Datum: the middle of the turn on the slider's end face; x outward, y toward the raceway, z up.

- Turns a row of 4 mm balls from the loaded track (y = 5) back into a return tube (y = −5, 4.4 mm bore), at up to 0.25 m/s.
- A separate half-spool, 3.5 mm radius and 7.26 mm high, forms the inner wall and must be held here.
- Slider: M3 threads at y = −3, z = ±7, each in a recess 5.5 mm across and 2 mm deep.
- Raceway: face at y = 5.5, with a ball groove and, at z = 0, a relief 1.5 mm wide to y = 8.75. It slides past.
- A 1 mm retaining wire comes along that relief at y = 7.8, turns in behind this part and leaves outward at y = 2.
- A 1.5 mm rubber wiper and a backing plate sit on the outside, under the same screws. The wiper wants about a sixth of squeeze.
- A nut flange begins at y = −10.
- 4,800 a year, greased.

At 4,800 a year a small mould pays, and acetal slides well against steel balls. The cap is 13 × 21 × 9 mm with 0.6° of draft. A channel of 4.4 mm on a 5 mm radius leaves 1.8 mm of wall at its deepest.

The hand-over to the raceway is the hard part. A tongue 1.2 mm wide carries the outer wall of the turn into the relief, so that balls meet its face, at about 16° to their path (cos⁻¹ 5/5.2), and not its tip. On the tube side a small cone eases the way in.

Pegs of 5.4 mm round the screws fit the slider's recesses and hold the channel in line with tube and track. The spool's pocket is 7.2 mm high, so the spool is a snug push fit.

Collars 1.25 mm high on the back stop the plate and leave the rubber squeezed by a sixth. A slot takes the wire's bend, and four blind cores keep the walls even.

The model, in CadQuery:

```python
"""Return cap. Turns the balls round; the origin is the middle of the turn, on the slider's end face."""

import math
import cadquery as cq

CLEARANCE = {3: 3.4, 4: 4.5, 5: 5.5}  # ISO 273 medium
BALL_D, ROW_Y = 4, 39  # the balls are picked in steps of 0.002 for a light preload
TURN_R, CHANNEL_D = 5, 4.4
TURN_Y = ROW_Y - TURN_R
GUIDE_GAP = 0.5  # from the line of the balls to each raceway's face
WIRE_D = 1
WIRE_Y = 2.8
MOUTH_EASE, MOUTH_EASE_L = 0.3, 1.5  # chamfers where tube and cap meet
FLANK_Y = ROW_Y - GUIDE_GAP
RETURN_L, RETURN_H, RETURN_IN, RETURN_CORNER = 9, 21, 8.5, 3
RETURN_SCREWS = [(-3, -7), (-3, 7)]  # from the middle of the turn
RETURN_CORES = [(y, s * z) for y, z in ((1.8, 6), (-6.3, 4.3)) for s in (-1, 1)]
RETURN_CORE_D, RETURN_FLOOR = 2.4, 1.5
PEG_D = 5.3
PEG_L = 1.5
PEG_HOLE = 5.5
CAP_PEG_D = PEG_HOLE - 0.1  # these hold the turn in line with tube and track
SPOOL_R = 3.6
SCOOP_D, SCOOP_X = 3.4, 3.8  # fills the raceway's arch, and backs the tongue
TONGUE_W, TONGUE_X = 1.2, 1.7  # carries the turn's outer wall on into the raceway's relief, so that no ball meets its tip
HOOK_Y = 2
HOOK_SLOT_DEEP = 1.3
COLLAR_L = 1.25  # the screws clamp the plate on these collars, and squeeze the wiper by a sixth
DRAFT = 0.6

lean = math.tan(math.radians(DRAFT))


def facing_back(x, y):
    """A workplane at x whose normal points against the stage."""
    return cq.Workplane(cq.Plane((x, y, 0), (0, 1, 0), (-1, 0, 0)))


def cored_holes(x, points, d, deep):
    """Moulded holes, with draft, that start at x."""
    core = cq.Solid.makeCone(d / 2, d / 2 - deep * lean, deep)
    return (
        cq.Workplane("YZ", origin=(x, 0, 0))
        .pushPoints(points)
        .eachpoint(lambda loc: core.moved(loc), True)
    )


def hook_slot():
    """The slot in a cap's back that the retainer lies in, with room for both of its bends."""
    floor, top = RETURN_L - HOOK_SLOT_DEEP, TURN_R + WIRE_Y - WIRE_D / 2
    return (
        cq.Workplane("XY")
        .polyline([
            (RETURN_L, HOOK_Y - WIRE_D),
            (RETURN_L, top + WIRE_D),
            (floor - WIRE_D, top + WIRE_D),
            (floor - WIRE_D, top),
            (floor, top - WIRE_D),
            (floor, HOOK_Y + WIRE_D),
        ])
        .close()
        .extrude(TONGUE_W / 2, both=True)
    )


flank = FLANK_Y - TURN_Y
return_outline = cq.Sketch().rect(flank + RETURN_IN, RETURN_H).vertices().fillet(RETURN_CORNER)
cap = (
    facing_back(RETURN_L, (flank - RETURN_IN) / 2)
    .placeSketch(return_outline)
    .extrude(RETURN_L, taper=DRAFT)
)

scoop_l = RETURN_L - SCOOP_X
scoop = cq.Solid.makeCone(
    SCOOP_D / 2, SCOOP_D / 2 - lean * scoop_l, scoop_l,
    cq.Vector(RETURN_L, TURN_R, 0), cq.Vector(-1, 0, 0),
)
cap = cap.union(cq.Workplane(obj=scoop))

# the tongue, on which the retainer lies
tongue_h = WIRE_Y - WIRE_D / 2
tongue = (
    facing_back(RETURN_L - HOOK_SLOT_DEEP, TURN_R + tongue_h / 2)
    .rect(tongue_h, TONGUE_W)
    .extrude(RETURN_L - HOOK_SLOT_DEEP - TONGUE_X, taper=DRAFT)
)
cap = cap.union(tongue).cut(hook_slot())

turn = (
    cq.Workplane("YZ")
    .moveTo(0, -SPOOL_R)
    .lineTo(SPOOL_R, -SPOOL_R)
    .lineTo(SPOOL_R, -CHANNEL_D / 2)
    .lineTo(TURN_R, -CHANNEL_D / 2)
    .threePointArc((TURN_R + CHANNEL_D / 2, 0), (TURN_R, CHANNEL_D / 2))
    .lineTo(SPOOL_R, CHANNEL_D / 2)
    .lineTo(SPOOL_R, SPOOL_R)
    .lineTo(0, SPOOL_R)
    .close()
    .revolve(360, (0, 0, 0), (0, 1, 0))
)
cap = cap.cut(turn)

# eases the way in from the tube
mouth = cq.Solid.makeCone(
    CHANNEL_D / 2 + MOUTH_EASE, BALL_D / 2 - MOUTH_EASE, MOUTH_EASE_L,
    cq.Vector(0, -TURN_R, 0), cq.Vector(1, 0, 0),
)
cap = cap.cut(cq.Workplane(obj=mouth))

pegs = cq.Workplane("YZ").pushPoints(RETURN_SCREWS).circle(CAP_PEG_D / 2).extrude(-PEG_L)
collars = (
    cq.Workplane("YZ", origin=(RETURN_L, 0, 0))
    .pushPoints(RETURN_SCREWS)
    .circle(PEG_D / 2)
    .extrude(COLLAR_L)
)
cap = cap.union(pegs).union(collars)

cap = cap.cut(cored_holes(-PEG_L, RETURN_SCREWS, CLEARANCE[3] + 0.2, PEG_L + RETURN_L + COLLAR_L))
cap = cap.cut(cored_holes(0, RETURN_CORES, RETURN_CORE_D, RETURN_L - RETURN_FLOOR))  # keep the walls even

result = cap
```
